- A 3:1 step in a toy car's wheel drive. One shape serves two places in each of four drives: 1,600,000 a year.
- Runs free on a fixed 1.0 mm steel pin between two plastic ribs. Datum: the rib on the motor's side.
- First place: ribs 7.25 apart; driving pinion at 0.5 to 3.5; driven wheel at 4.9 to 6.9.
- Second place: ribs 7.1 apart; driving pinion up to 2.6; driven wheel at 4.6 to 6.6.
- Driving pinions: 9 teeth, module 0.4, shifted +0.35. Driven wheels: 27 teeth, shifted -0.35, tip radius 5.7. All centres 7.2.
- The last driven wheel is nylon, and its bearing's play can bring it 0.1 mm closer.
- Tooth load at most 1.9 N. Greased.

Both places ask for the same step, so one mould with many cavities makes every gear.

A row of 27 teeth, 2 mm wide, takes the drive in. A pinion of 9 teeth runs on to 6.3 mm and passes it on. With a 0.25 mm thrust boss the gear is 6.55 mm long and floats by 0.55 mm in the tighter place. The boss rubs on a small circle, so the teeth stay off the rib.

At 1.9 N the pinion's teeth see about 1.9 / (2 x 0.4 x 0.3) = 8 MPa, easy for acetal. Acetal also runs on a steel pin with only grease; the bore is 1.1 mm.

The pinion's roots are cut 0.04 mm deeper than usual. That leaves 7.2 - 5.7 - 1.4 = 0.1 mm under the driven wheel's tips, just what its bearing can close. Without it they could touch bottom.

CAD program (build123d, mm):

```python
"""Compound gear. z = 0 is the face of its 27-tooth wheel; the boss's end, at z = -0.25, faces the rib on the motor's side."""

import math
from functools import cache
from build123d import *

DRAFT = 0.6
PLAY = 0.1
MODULE, PINION, SPUR, SHIFT, BACKLASH = 0.4, 9, 27, 0.35, 0.08
SPUR_W = 2
COMPOUND_L = 6.3
GEAR_PIN_D = 1
ROOT_RELIEF = 0.04


def polar(r, angle):
    return r * math.cos(math.radians(angle)), r * math.sin(math.radians(angle))


def lean(height, draft=DRAFT):
    return abs(height) * math.tan(math.radians(draft))


def peg(at, d, z0, z1, draft=DRAFT):
    """A round boss or core pin, d across at z0, that widens toward z1 by the draft."""
    plane = Plane((*at[:2], z0), x_dir=(1, 0, 0), z_dir=(0, 0, z1 - z0))
    if not draft:
        return Solid.make_cylinder(d / 2, abs(z1 - z0), plane)
    return Solid.make_cone(d / 2, d / 2 + lean(z1 - z0, draft), abs(z1 - z0), plane)


def teeth(module, count, backlash=BACKLASH, shift=None, relief=0):
    """An involute gear's outline, a tooth on +x. Pinions are shifted out and their wheels in; the long teeth keep two in mesh when the bearings' play opens the centres."""
    shift = shift if shift is not None else SHIFT if count < 17 else -SHIFT
    pitch, angle = module * count / 2, math.radians(20)
    addendum, dedendum = (0.95, 1.25) if count < 17 else (1.1, 1.2) if shift else (1, 1.2)
    base, root, tip = pitch * math.cos(angle), pitch + module * (shift - dedendum) - relief, pitch + module * (shift + addendum)
    involute = lambda r: math.tan(a := math.acos(min(base / r, 1))) - a
    half = lambda r: math.degrees((module * (math.pi / 2 + 2 * shift * math.tan(angle)) - backlash / 2) / (2 * pitch) + involute(pitch) - involute(r))
    foot, edges = max(base, root), []
    for at in (k * 360 / count for k in range(count)):
        for way in (-1, 1):
            edges.append(Edge.make_three_point_arc(*(polar(r, at + way * half(r)) for r in (foot, (foot + tip) / 2, tip))))
            if foot > root:
                edges.append(Edge.make_line(*(polar(r, at + way * half(r)) for r in (root, foot))))
        edges.append(Edge.make_three_point_arc(*(polar(tip, at + way * half(tip)) for way in (-1, 0, 1))))
        edges.append(Edge.make_three_point_arc(*(polar(root, at + a) for a in (half(root), 180 / count, 360 / count - half(root)))))
    return Face(Wire(edges))


def turned(*profile):
    """A solid of revolution about z from points (radius, z)."""
    return Solid.revolve(Face(Wire.make_polygon([(r, 0, z) for r, z in profile])), 360, Axis.Z)


@cache
def make_compound_gear():
    bore = (GEAR_PIN_D + PLAY) / 2
    with BuildPart() as gear:
        for count, length, relief in ((SPUR, SPUR_W, 0), (PINION, COMPOUND_L, ROOT_RELIEF)):
            with BuildSketch():
                add(teeth(MODULE, count, relief=relief))
            extrude(amount=length)
        add(peg((0, 0), 3, -0.25, 0))
        add(turned((0, -0.25), (bore + 0.25, -0.25), (bore, 0), (bore, COMPOUND_L), (0, COMPOUND_L)), mode=Mode.SUBTRACT)
    return gear.part


result = make_compound_gear()
```
